In the chassis of a driverless factory vehicle, hydraulic cylinders lock the suspension while a load rolls off. Design the rib that ties a cylinder's lugs into the chassis.

It bridges a 286 mm bay between two upright steel plates and stands on a 3 mm steel floor. In two bays a pair of ribs, 56 mm apart, holds two upright lugs between them. The lugs are 10 mm thick and 55 mm high, with centres 95 and 160 mm from one end of the bay. The cylinder pulls the lugs up with 22 kN, so each rib takes 5.5 kN at each lug. In a third bay a single rib sees about 6 kN.

The place is dry and indoors. We need 300 a year.

The rib is a short beam, loaded at two points and held at both ends. I treat it as simply supported and ignore the floor's help. The moment peaks at the lug 160 mm along: 4.90 kN x 126 mm = 618 N m.

A flat plate 50 mm high and 8 mm thick has a section modulus of 3,333 mm³, which gives 185 MPa. Mild steel S235 carries that with a margin, and it welds readily to the chassis plates. A folded or flanged section would be stiffer, but is not needed.

The outline is a plain rectangle, 286 x 50 mm, laser-cut with 3 mm corners. It has no holes and no handed features, so one piece fits all three bays either way round.

The part in OpenSCAD (millimetres):

```openscad
// Lock rib.
// Drawn lying flat, with the origin in the middle of its lower face: x runs across the bay, y is up. Two of the bays take a pair of ribs each, the third takes one.

$fn = 96;

WALL_X = 535;
WALL_T = 4;
WEB_X = 237;
WEB_T = 8;
LOCK_RIB = [50, 8];

// A flat plate with rounded corners.
module plate(size, t, radius) {
    linear_extrude(height = t)
        offset(r = radius)
            square([size[0] - 2 * radius, size[1] - 2 * radius], center = true);
}

SIDE_BAY = [WEB_X + WEB_T, WALL_X - WALL_T];

module lock_rib() {
    plate([SIDE_BAY[1] - SIDE_BAY[0], LOCK_RIB[0]], LOCK_RIB[1], 3);
}

lock_rib();
```
